A wheelchair's geared hub motor is closed on its inboard side by this part, which also carries the wheel's main bearing. It turns with the wheel.

Datum is the drum's open face, counting inboard:
- Drum: 163 mm bore, 176 mm outside, eight M3 threads on a 169.5 mm circle.
- Bearing 6005 (25 x 47 x 12), its inboard side at 15 mm. It slides on the axle, so its outer ring has to stay put here. A circlip on the axle, less than 1 mm from its outboard side, keeps it from leaving its seat.
- The 25 mm axle needs a rotary seal inboard of the bearing.
- A fixed flange stands at 21 mm.
- Fixed wiring inside the drum ends 0.8 mm short of the datum.
- On rear wheels, a 4 mm ring with a 160.3 mm bore centres on the inboard face and shares the screws.

Expect 625 N on the bearing in a bump, and hose water. Quantity: 160 a year.

Bearing seat, spigot and seal seat must run true to each other, so I turn the cover from 6061, from both sides. At 160 a year that needs no casting tool.

A 162.94 mm spigot centres it in the drum. A groove in the spigot takes a 159 x 2 mm O-ring, squeezed by about a fifth. The rim and web are 4 mm thick. The web's inner face lies 1 mm inboard of the datum, which keeps 1.8 mm from the wiring.

The bearing sits in a 57 mm boss with 5 mm of wall. Its seat is bored tight, since the ring turns under its load and would creep in warm aluminium. At 46.985 mm the bore alone doesn't prevent that: aluminium outgrows steel, and the 0.015 mm of grip is gone after some 28 K of warming. The bearing therefore goes in with retaining compound round its outer ring, a thin film kept off the bearing's seals, which holds the ring when the grip is gone. Beyond the shoulder a 35 mm bore takes a 4 mm shaft seal. The boss ends at 19.5 mm, 1.5 mm from the fixed flange.

A 160 mm step, 1 mm high, centres the rear wheels' ring. Eight 3.4 mm holes pass the screws.

The model, in CadQuery:

```python
"""Hub side cover. z = 0 is the wheel's centre plane and z runs outboard; the drum's open face is at z = -37."""

import math
import cadquery as cq

B6005_OUTSIDE = 47
COVER_END = -56.5
MAIN_BEARING_Z = -52
AXLE_SEAL_OUTSIDE, AXLE_SEAL_WIDTH = 35, 4
COVER_Z = -41
DRUM_MOUTH = -37
DRUM_BORE = 163
DRUM_D = 176
COVER_SCREW_R = 84.75
COVER_SCREWS = 8
COVER_PILOT_D = 160


def chamfered(corners):
    """An outline whose corners (a, b, size) are broken by that size."""
    points = []
    for before, here, after in zip(corners[-1:] + corners[:-1], corners, corners[1:] + corners[:1]):
        for other in (before, after) if len(here) == 3 else ():
            share = here[2] / math.dist(here[:2], other[:2])
            points.append((here[0] + (other[0] - here[0]) * share, here[1] + (other[1] - here[1]) * share))
        points += [here] * (len(here) == 2)
    return points


def turned(profile):
    """A round body about Z from the corners (diameter, z) of its section."""
    outline = chamfered([(c[0] / 2, *c[1:]) for c in profile])
    return cq.Workplane("XZ").polyline(outline).close().revolve(360, (0, 0, 0), (0, 1, 0))


MAIN_SEAT = B6005_OUTSIDE - 0.015  # N7, for rings that turn under their load; the 6005 also gets retaining compound round its outer ring
SEAL_Z, SEAL_GROOVE = DRUM_MOUTH + 1.2, 2.65
SPIGOT_END, COVER_FLOOR = DRUM_MOUTH + 5.5, COVER_Z + 3
SIDE_COVER = [(AXLE_SEAL_OUTSIDE, COVER_END, 0.3), (57, COVER_END, 1), (57, COVER_Z - 1, 3), (COVER_PILOT_D, COVER_Z - 1, 0.3), (COVER_PILOT_D, COVER_Z),
              (DRUM_D, COVER_Z, 0.5), (DRUM_D, DRUM_MOUTH), (DRUM_BORE - 0.06, DRUM_MOUTH), (DRUM_BORE - 0.06, SEAL_Z), (DRUM_BORE - 3.2, SEAL_Z),
              (DRUM_BORE - 3.2, SEAL_Z + SEAL_GROOVE), (DRUM_BORE - 0.06, SEAL_Z + SEAL_GROOVE), (DRUM_BORE - 0.06, SPIGOT_END, 0.5), (154, SPIGOT_END),
              (154, COVER_FLOOR), (MAIN_SEAT, COVER_FLOOR, 0.5), (MAIN_SEAT, MAIN_BEARING_Z), (42, MAIN_BEARING_Z), (42, COVER_END + AXLE_SEAL_WIDTH),
              (AXLE_SEAL_OUTSIDE, COVER_END + AXLE_SEAL_WIDTH)]

cover_holes = (
    cq.Workplane("XY", origin=(0, 0, COVER_Z))
    .polarArray(COVER_SCREW_R, 180 / COVER_SCREWS, 360, COVER_SCREWS)
    .circle(3.4 / 2)
    .extrude(5)
)

result = turned(SIDE_COVER).cut(cover_holes)
```
